We need 5,000 a year of the side wall that shields a drone's rear left arm hinge. It fills the 30 mm between two frame plates and limits the arm's travel. From the hinge axis, x outward and y aft, the arm points 30° aft of x in flight and folds to straight aft; its sleeve is 11.8 mm in radius. Two 5 mm aluminium standoffs stand at (25.9, −3.6) and (−16.1, 24.5). The plates' edge ahead of the arm runs from (−24.7, −36.6) to (30.3, −4.8), and the electronics body ends at x −31.0. Motor wires, stacked about mid-height, cross to the body at y −19 and are lowered in from above. The barometer breathes through a 2 mm hole in the body's side at y −49, also at mid-height, and needs outside air. Someone may push the arm against a stop with 20 N at the motor, 166 mm out; a separate latch positions it in flight.

The arm only ever moves aft, so the wall can close the whole front side and leave the rear open for the swing. It is moulded in glass-filled nylon, 2.2 mm thick at its foot, and 0.6° of draft on each face leaves 1.6 mm at the top.

Both stops are blocks round the standoffs. The open one is loaded hardest: 20 N x 166 mm over a 20.6 mm lever is about 160 N. It passes through some 1.4 mm of nylon into the aluminium post, so the wall itself isn't bent. The faces stand 12 mm from the arm's axis, just clear of the sleeve, which leaves the latch in charge.

A notch open at the top lets the wires down with the arm. Opposite the barometer's hole, a slot 8 mm wide and 15 mm high lets in outside air. Twelve shallow upright ribs run along the front face.

The model, in CadQuery:

```python
"""Rear left housing. The origin is on the aircraft's centre line, at the lower plate's upper face; the hinge axis stands at x 71.24, y 112."""

import math
import cadquery as cq

MOTOR_X = 215
MOTOR_Y = 195
SWEEP = 30  # of each arm from the cross axis
ARM_LENGTH = 166  # fold axis to rotor axis
FRONT = -1
REAR = 1
LEFT = 1
WALL_DRAFT = 0.6
GAP = 30
WAIST, WAIST_Y = 40.5, (-67, 50)
WIRE_Y = 93
VENT_Y = 63
VENT_SIZE = (8, 15)
WING_SIDE, WING_END, WING_WALL = 20.5, {FRONT: 32, REAR: 25}, 2.2
WING_ROOT = 46.5
STOP_BOSS, STOP_OFFSET, FOLD_STOP = 8.8, 16.1, 24.5
STOP_FACE, STOP_BORE = 4.1, 5.1  # from the standoff's axis; the bore is narrowest where the arm meets it
RIB_PITCH, RIB_COUNT, RIB_HEIGHT = 4.5, 12, 1


def sin(angle):
    return math.sin(math.radians(angle))


def cos(angle):
    return math.cos(math.radians(angle))


def tan(angle):
    return math.tan(math.radians(angle))


PIVOT_X, PIVOT_Y = MOTOR_X - ARM_LENGTH * cos(SWEEP), MOTOR_Y - ARM_LENGTH * sin(SWEEP)


def on_arm(along, ahead, end):
    """A place beside a left arm: along it from its fold axis, and square to it toward the nose."""
    return PIVOT_X + along * cos(SWEEP) + end * ahead * sin(SWEEP), end * (PIVOT_Y + along * sin(SWEEP)) - ahead * cos(SWEEP)


def rear_root(x, ahead):
    """Where a line beside the rear left arm comes to x."""
    return on_arm((x - on_arm(0, ahead, REAR)[0]) / cos(SWEEP), ahead, REAR)


def wing_posts(end):
    """The standoffs that stop a left arm, open and folded."""
    return [on_arm(WING_END[end] - STOP_BOSS / 2, STOP_OFFSET, end), (PIVOT_X - STOP_OFFSET, end * PIVOT_Y + FOLD_STOP)]


def outline(corners):
    """A closed sketch through corners (x, y, radius)."""
    points = [corner[:2] for corner in corners]
    sketch = cq.Sketch().polygon(points + points[:1])
    for x, y, radius in corners:
        if radius:
            sketch = sketch.reset().vertices(cq.selectors.NearestToPointSelector((x, y, 0))).fillet(radius)
    return sketch.reset()


def drafted(sketch, amount, angle):
    """Extrudes a sketch, its walls leaning in by the draft angle (out, if that is negative)."""
    return cq.Workplane("XY").placeSketch(sketch).extrude(amount, taper=angle)


def stop_block(end, wall):
    """The corners round the standoff that an open arm rests on, from the outer face of the housing to its inner one."""
    tip, root, near = WING_END[end], WING_END[end] - STOP_BOSS, STOP_OFFSET - STOP_FACE
    return [(*on_arm(tip, WING_SIDE, end), 3.5), (*on_arm(tip, near, end), 1.5), (*on_arm(root, near, end), 3), (*on_arm(root, wall, end), 0.6)]


def housing(corners, end):
    """A left arm housing: its wall, the bores for two standoffs, and a notch for the motor wires."""
    part = drafted(outline(corners), GAP, WALL_DRAFT)
    waist = STOP_BORE / 2
    mouth = waist + GAP / 2 * tan(WALL_DRAFT)
    bore = (
        cq.Workplane("XZ")
        .polyline([(0, 0), (mouth, 0), (waist, GAP / 2), (mouth, GAP), (0, GAP)])
        .close()
        .revolve(360, (0, 0, 0), (0, 1, 0))
    )
    for x, y in wing_posts(end):
        part = part.cut(bore.translate((x, y, 0)))
    y = end * WIRE_Y
    notch = outline([(y - 7.5, 7, 4), (y + 7.5, 7, 4), (y + 8.5, GAP + 1, 0), (y - 8.5, GAP + 1, 0)])
    return part.cut(cq.Workplane("YZ", origin=(WAIST, 0, 0)).placeSketch(notch).extrude(WING_WALL + 1))


def vent(side):
    """The slot in a rear housing that leads outside air to the barometer's port."""
    return (
        cq.Workplane("YZ", origin=(side * (WAIST + 1), VENT_Y, GAP / 2))
        .rect(*VENT_SIZE)
        .extrude(side * 8)
        .edges("|X")
        .fillet(2)
    )


def make_rear_left_housing():
    inner, room, half, face = WAIST + 0.2, WAIST + 0.2 + WING_WALL, STOP_BOSS / 2, WING_SIDE - RIB_HEIGHT
    (x, y), root, y0 = wing_posts(REAR)[1], rear_root(WING_ROOT + 0.5, face), WAIST_Y[1]
    part = housing([
        (inner, y0 - 2, 0.6), (WING_ROOT - 1.5, y0 + 2, 2), (*root, 1), (*on_arm(WING_END[REAR] - STOP_BOSS - 1, face, REAR), 1), (*on_arm(WING_END[REAR] - STOP_BOSS + 0.5, WING_SIDE, REAR), 1),
        *stop_block(REAR, face - WING_WALL), (*rear_root(WING_ROOT, face - WING_WALL), 1), (room, root[1] + 7, 1), (room, y + half - WING_WALL, 1), (x - half, y + half - WING_WALL, 1),
        (x - half, y - half, 3), (x + STOP_FACE, y - half, 2), (x + STOP_FACE, y + half, 2), (inner, y + half, 1.5), (inner, root[1] + 6.2, 2), (root[0] - WING_WALL, root[1] + 0.4, 1),
        (WING_ROOT - 1.5 - WING_WALL, y0 + 3.2, 1), (inner, y0 + 1.2, 0.6)], REAR)
    plan = cq.Sketch().rect(2.2, 2 * RIB_HEIGHT).vertices().fillet(0.6).reset()
    rib = drafted(plan, GAP, WALL_DRAFT).rotate((0, 0, 0), (0, 0, 1), SWEEP)
    for k in range(RIB_COUNT):
        part = part.union(rib.translate((*on_arm(WING_END[REAR] - STOP_BOSS - 3.5 - k * RIB_PITCH, face, REAR), 0)))
    return part.cut(vent(LEFT))


result = make_rear_left_housing()
```
